Inside a solar connector's socket, a male contact of 4 mm diameter, set by the mating connector, carries 17.45 A from a 4 mm² stranded core (2.6 mm across) to four sprung fingers that press on it with 4 N each. It is pushed in from behind, already on its cable; measured from the back of the socket's body, it passes a bore that narrows from 4.4 mm at z = 1 to 4.1 mm at z = 12, then snaps into sprung plastic hooks that close to 3.35 mm, with their holding faces at z = 13.8. For finger safety its tip must stay at least 12 mm behind the socket's mouth at z = 38; service is outdoors for 25 years, at 500,000 a year.

A solid round pin with a blind barrel is a natural cold-headed part: formed from copper wire with almost no scrap, and without a seam that could open when crimped. ETP copper conducts well and is soft enough to crimp. Tin keeps the contact face from oxidising.

The barrel starts at 2.9 mm bore and 4 mm outside, so the 2.6 mm core slips in. A 5 mm length is pressed to 3.7 x 2.7 mm with an indent, which squeezes the 4 mm² of strands into 3.4 mm². At under 3.8 mm across its corners it clears the bore, which is over 4.2 mm there.

A rolled groove, 3.25 mm in diameter from z = 12 to 13.9, takes the hooks; the pin can pull back 0.1 mm before they hold it. The neck there keeps 8.3 mm², only 2.1 A/mm².

The pin ends at z = 25.5, 12.5 mm behind the mouth. Its nose tapers to 2.6 mm over 1.5 mm, which spreads first the hooks and later the mating fingers.

The model, in CadQuery:

```python
"""Pin contact. A solid pin with a seamless crimp barrel."""

import cadquery as cq

PIN_D = 4
CRIMP_Z, CRIMP_L, SHANK_Z = 1, 5, 9
CRIMP_W, CRIMP_H, CRIMP_R, INDENT_W, INDENT_H = 2.6, 1.6, 0.6, 0.8, 0.6  # presses the 4 mm2 of strands into 3.4
PIN_END, PIN_TIP_D, PIN_NOSE_L, PIN_BORE, PIN_GROOVE_D, PIN_GROOVE_Z, PIN_GROOVE_L = 25.5, 2.6, 1.5, 2.9, 3.25, 12, 1.9


def rounded(grow):
    """The crimp's rounded rectangle, grown on every side."""
    return cq.Sketch().rect(CRIMP_W + 2 * grow, CRIMP_H + 2 * grow).vertices().fillet(CRIMP_R + grow).reset()


def strands():
    """The core's section inside a crimp."""
    return rounded(0).push([(0, CRIMP_H / 2)]).rect(INDENT_W, 2 * INDENT_H, mode="s").reset()


def turned(*profile):
    """A body of revolution about z, from (diameter, z)."""
    points = [(diameter / 2, z) for diameter, z in profile]
    return cq.Workplane("XZ").polyline(points).close().revolve(360, (0, 0, 0), (0, 1, 0))


def crimp(wall, outside, inside):
    """A barrel pressed shut on the strands, which runs out into the section of the contact's shank."""
    run_out = cq.Location(cq.Vector(0, 0, SHANK_Z - CRIMP_Z - CRIMP_L))
    top = cq.Workplane("XY", origin=(0, 0, CRIMP_Z + CRIMP_L))
    funnel = top.placeSketch(rounded(wall), outside.moved(run_out)).loft(ruled=True)
    funnel = funnel.cut(top.placeSketch(rounded(0), inside.moved(run_out)).loft(ruled=True))

    bottom = cq.Workplane("XY", origin=(0, 0, CRIMP_Z))
    barrel = (
        bottom.placeSketch(rounded(wall)).extrude(CRIMP_L)
        .cut(bottom.placeSketch(strands()).extrude(CRIMP_L))
        .cut(bottom.center(0, CRIMP_H / 2 + wall).polygon(4, 2 * wall).extrude(CRIMP_L))
        if False else
        bottom.placeSketch(rounded(wall)).extrude(CRIMP_L)
        .cut(bottom.placeSketch(strands()).extrude(CRIMP_L))
        .cut(bottom.center(0, CRIMP_H / 2 + wall).polygon(4, 2 * wall).extrude(CRIMP_L))
    )
    return funnel.union(barrel)


crimped = True

groove_end = PIN_GROOVE_Z + PIN_GROOVE_L
outside, inside = cq.Sketch().circle(PIN_D / 2), cq.Sketch().circle(PIN_BORE / 2)
pin = turned((0, SHANK_Z), (PIN_D, SHANK_Z), (PIN_D, PIN_GROOVE_Z), (PIN_GROOVE_D, PIN_GROOVE_Z), (PIN_GROOVE_D, groove_end),
             (PIN_D, groove_end), (PIN_D, PIN_END - PIN_NOSE_L), (PIN_TIP_D, PIN_END), (0, PIN_END))
if crimped:
    pin = pin.union(crimp((PIN_D - PIN_BORE) / 2, outside, inside))
else:
    pin = pin.union(turned((PIN_BORE, CRIMP_Z), (PIN_D, CRIMP_Z), (PIN_D, SHANK_Z), (PIN_BORE, SHANK_Z)))

result = pin
```
